- Rear wall of the box above each leg of a walking robot. It joins the box to two hinge ears behind it.
- Datum: hip height, and the middle of the box.
- Two side plates, 10 mm thick, 171 mm apart inside. They reach from 35 below to 91 above hip height.
- The ears are 20 mm thick, 102 mm apart between their middles, with flat front edges against the wall. Midway between them is 44 above hip height in the left leg and 22 in the right, since both legs share one hinge shaft. The shaft stands 178 mm inward of the box's middle and 55 mm behind the ears' front edges.
- Load: on one leg, 1,770 N upward, 170 mm ahead of the ears' front edges.
- A sensor lead must pass through.
- The hinge must stay square to the box after dismantling.
- 2 a year, one per leg.

The leg tries to tilt the ears off the wall: about the hinge, 1,770 × (0.17 + 0.055) = 398 Nm, or 3.9 kN on one ear across their 102 mm. That pull acts at the hinge, 178 mm inward of the ear's middle screw, so it also turns the ear, by up to 3.9 × 178 = 694 Nm. Of the three M8 screws per ear, 60 mm apart, the innermost takes up to 3.9 / 3 + 694 / 120 = 7.1 kN. An M8 of class 8.8 is tightened to about 16 kN, so the joint stays shut.

The wall is a 171 × 122 mm plate of 7075-T6, 12 mm thick. Its half ahead of one ear bends like a beam between the side plates. Beside the two 40 mm windows, where the holes for the ears' dowels weaken it too, that gives up to about 150 MPa, the ear's turning included, against a yield of about 460 MPa. The windows save weight, and the sensor lead goes through one.

The side plates are screwed to the wall's edges with three M6 a side, beside two 6 mm dowels that keep the box square. The dowel holes are reamed through both plates after screwing. The butt edges are milled, because a laser edge isn't square enough.

Two 6 mm dowels per ear, midway between the M8 screws, keep the hinge square. The screws alone wouldn't, since they pass through 9 mm holes: after dismantling, each ear could sit up to 0.5 mm to either side, which would put the hinge up to 1 mm out over 102 mm. The dowel holes are reamed through the wall and 12 mm into the ear, once the hinge is set parallel to the wall's side edges and the ears are screwed tight. I ask the ears' designer to add these holes, 6 mm wide and 12 mm deep, to the ears' front edges.

Left and right differ by 22 mm in height. I set the edge holes 11 mm off the wall's middle, so the same plate turned upside down fits the other leg.

The model, in build123d:

```python
"""Block wall, as it stands in the left leg: x points outward, y up and z forward. The origin is the plate's middle, 44 above hip height."""

from build123d import *

X = Vector(1, 0, 0)
PITCH = {3: 0.5, 4: 0.7, 5: 0.8, 6: 1, 8: 1.25, 10: 1, 12: 1.75, 14: 1, 25: 1}  # M10, M14 and M25 are fine threads
CLEAR = {3: 3.4, 4: 4.5, 5: 5.5, 6: 6.6, 8: 9, 12: 13.5}
TAP_DEPTH = {3: 9, 4: 12, 5: 13, 6: 15, 8: 20, 10: 10, 12: 22}
DOWEL_HOLE = {4: 3.99, 6: 5.99}  # reamed P7, for an ISO 8734 dowel in aluminium, through both plates as they stand screwed together
PLATE = 10
THICK = 12
GAP = 3
LEG_OUT = 260
THIGH_W = 165
THIGH_X = LEG_OUT - THIGH_W / 2
BLOCK_W = THIGH_W + 2 * (GAP + PLATE)
FOOT_WINDOW_D = 40
EAR_T = 20
EAR_GAP = 2
BAR_SLOT_X = 42
BEAM_H = 122
BEAM_STEP = (EAR_T + EAR_GAP) / 2
WALL_SCREW_Z = (-22, 0, 22)
WALL_PIN_Z = (-42, 42)
EAR_SCREW_X = (118, 178, 238)
EAR_PIN_X = (148, 208)  # dowels


def grid(xs, ys):
    return [(x, y) for x in xs for y in ys]


def both(value, middle=0):
    return (middle - value, middle + value)


def holes(diameter, points):
    """Round holes in the open sketch."""
    with Locations(*points):
        Circle(diameter / 2, mode=Mode.SUBTRACT)


def cut(profile, points, way):
    """Sinks a round tool of this profile (radius, depth) into the open part at each point."""
    tool = Solid.revolve(Face(Wire.make_polygon([(0, 0, 0)] + [(r, 0, depth) for r, depth in profile])), 360, Axis.Z)
    add([Plane(Vector(*point), z_dir=way).location * tool for point in points], mode=Mode.SUBTRACT)


def drilled(diameter, depth, points, way):
    cut([(diameter / 2, 0), (diameter / 2, depth), (0, depth + 0.3 * diameter)], points, way)


def tapped(size, points, way, depth=None):
    """Blind tapped holes; the drill runs three pitches past the thread."""
    depth, core = depth or TAP_DEPTH[size], round(size - PITCH[size] + 0.01, 1)
    floor = depth + 3 * PITCH[size]
    cut([(size / 2, 0), (size / 2, depth), (core / 2, depth), (core / 2, floor), (0, floor + 0.3 * core)], points, way)


def dowel_holes(size, points, way):
    """Blind holes in a plate's edge."""
    drilled(DOWEL_HOLE[size], PLATE + 2, points, way)


EAR_Z = both((BEAM_H - EAR_T) / 2)

with BuildPart() as part:
    with BuildSketch():
        Rectangle(BLOCK_W - 2 * PLATE, BEAM_H)
        holes(CLEAR[8], grid([x - THIGH_X for x in EAR_SCREW_X], EAR_Z))
        holes(DOWEL_HOLE[6], grid([x - THIGH_X for x in EAR_PIN_X], EAR_Z))
        holes(FOOT_WINDOW_D, grid(both(BAR_SLOT_X - 10), [0]))
    extrude(amount=THICK / 2, both=True)
    for way in (-1, 1):
        tapped(6, grid([way * (BLOCK_W / 2 - PLATE)], [z - BEAM_STEP for z in WALL_SCREW_Z]), X * -way, 14)
        dowel_holes(6, grid([way * (BLOCK_W / 2 - PLATE)], [z - BEAM_STEP for z in WALL_PIN_Z]), X * -way)

result = part.part
```
